The closing disc of a hand-turned butterfly valve in a vacuum duct.
- Datum: the point where stem axis and duct axis cross; distances run along the duct towards the chamber.
- The stem has a flat at 3.5 mm, with M4 clearance holes 15 mm to either side of the middle and a reamed 4 mm hole between them for a shoulder screw with an M3 end.
- The seat is a cone leaning 18° to the duct's axis, from 70 mm at 0 down to 60 mm at 15.4 mm. It touches a ball of 33.3 mm radius round the datum.
- A retaining ring with a 38.1 mm bore seats against the disc at 6.5 mm, with four M3 screws on a 49 mm circle. Its lip, at 9 mm, forms one side of the groove for a 57 x 3 mm O-ring.
- The valve turns 90°. Shut, it carries 1 bar from the chamber's side.
- 20 a year.

Only the rubber may touch the seat, at any angle. So the rim is a slice of a ball of 32.8 mm radius round the datum: as it turns it keeps 0.5 mm from the cone.

The O-ring sits on a root of 58.7 mm, which stretches it by 3 % and holds it there. Its middle lies at 10 mm, and the cone squeezes it by 0.63 mm. The disc's wall at 11.5 mm and the retainer's lip leave a mouth of 2.6 mm, too narrow for the 3 mm cord to escape.

Shut, the air pushes with about 315 N (63.3 mm circle x 1 bar), towards the stem, so the two M4 screws are not pulled. A reamed 4 mm seat takes the shoulder screw and centres the disc.

It is turned from 304, with hub, root and centring seat in one chucking so that they run true. All threads are blind, so none leaks through the front.

The model, in CadQuery:

```python
"""Valve disc."""

import math
import cadquery as cq

PITCH = {2: 0.4, 3: 0.5, 4: 0.7, 5: 0.8, 6: 1, 8: 1.25}
CORE = {2: 1.6, 3: 2.5, 4: 3.3, 5: 4.2, 6: 5, 8: 6.8}
TAP_RUN_OUT = 3
REAM_SHORT = 0.6
EDGE = 0.3
DISC_R, DISC_BACK, DISC_FRONT, DISC_SCREW_Z, DISC_TAP = 32.8, 3.5, 15, 15, 6  # the rim stays 0.5 clear of the seat
DISC_ROOT_D = 58.7
DISC_WALL = 11.5
FIT_D = 4
FIT_STUD = 4
FIT_SEAT = 3.4
DISC_HUB_D = 38
RETAINER_SEAT = 6.5
RETAINER_PCD = 49
RETAINER_TAP = 4
DISC_SCREWS = (-DISC_SCREW_Z, DISC_SCREW_Z)


def turned(*corners):
    """A round piece, from the corners of its half section as (diameter, z)."""
    return cq.Workplane("XZ").polyline([(d / 2, z) for d, z in corners]).close().revolve(360, (0, 0, 0), (0, 1, 0))


def tapped(d, depth):
    """A blind tapped hole up from z = 0."""
    floor = depth + TAP_RUN_OUT * PITCH[d]
    return turned((0, 0), (d, 0), (d, depth), (CORE[d], depth), (CORE[d], floor), (0, floor + 0.3 * CORE[d]))


def pilot(d):
    """The drill that goes before a reamer."""
    return round(d - 0.2, 1)


def reamed(d, depth):
    """A blind reamed hole with a flat floor, up from z = 0."""
    return turned(
        (0, 0), (d + 2 * EDGE, 0), (d, EDGE), (d, depth - REAM_SHORT),
        (pilot(d), depth - REAM_SHORT), (pilot(d), depth), (0, depth),
    )


def ball_point(z):
    """The point at height z on the ball round the stem's middle, of which the disc's rim is a part."""
    return (math.sqrt(DISC_R**2 - z**2), z)


disc = (
    cq.Workplane("XZ")
    .moveTo(0, DISC_BACK)
    .lineTo(DISC_HUB_D / 2 - EDGE, DISC_BACK)
    .lineTo(DISC_HUB_D / 2, DISC_BACK + EDGE)
    .lineTo(DISC_HUB_D / 2, RETAINER_SEAT)
    .lineTo(DISC_ROOT_D / 2 - EDGE, RETAINER_SEAT)
    .lineTo(DISC_ROOT_D / 2, RETAINER_SEAT + EDGE)
    .lineTo(DISC_ROOT_D / 2, DISC_WALL)
    .lineTo(*ball_point(DISC_WALL))
    .threePointArc(ball_point((DISC_WALL + DISC_FRONT) / 2), ball_point(DISC_FRONT))
    .lineTo(0, DISC_FRONT)
    .close()
    .revolve(360, (0, 0, 0), (0, 1, 0))
)

screw_hole = tapped(4, DISC_TAP)
for x in DISC_SCREWS:
    disc = disc.cut(screw_hole.translate((x, 0, DISC_BACK)))

# the centring screw's seat
disc = disc.cut(reamed(FIT_D, FIT_SEAT).translate((0, 0, DISC_BACK)))
disc = disc.cut(tapped(3, FIT_SEAT + FIT_STUD).translate((0, 0, DISC_BACK)))

retainer_hole = tapped(3, RETAINER_TAP).translate((RETAINER_PCD / 2, 0, RETAINER_SEAT))
for k in range(4):
    disc = disc.cut(retainer_hole.rotate((0, 0, 0), (0, 0, 1), 45 + k * 90))

result = disc
```
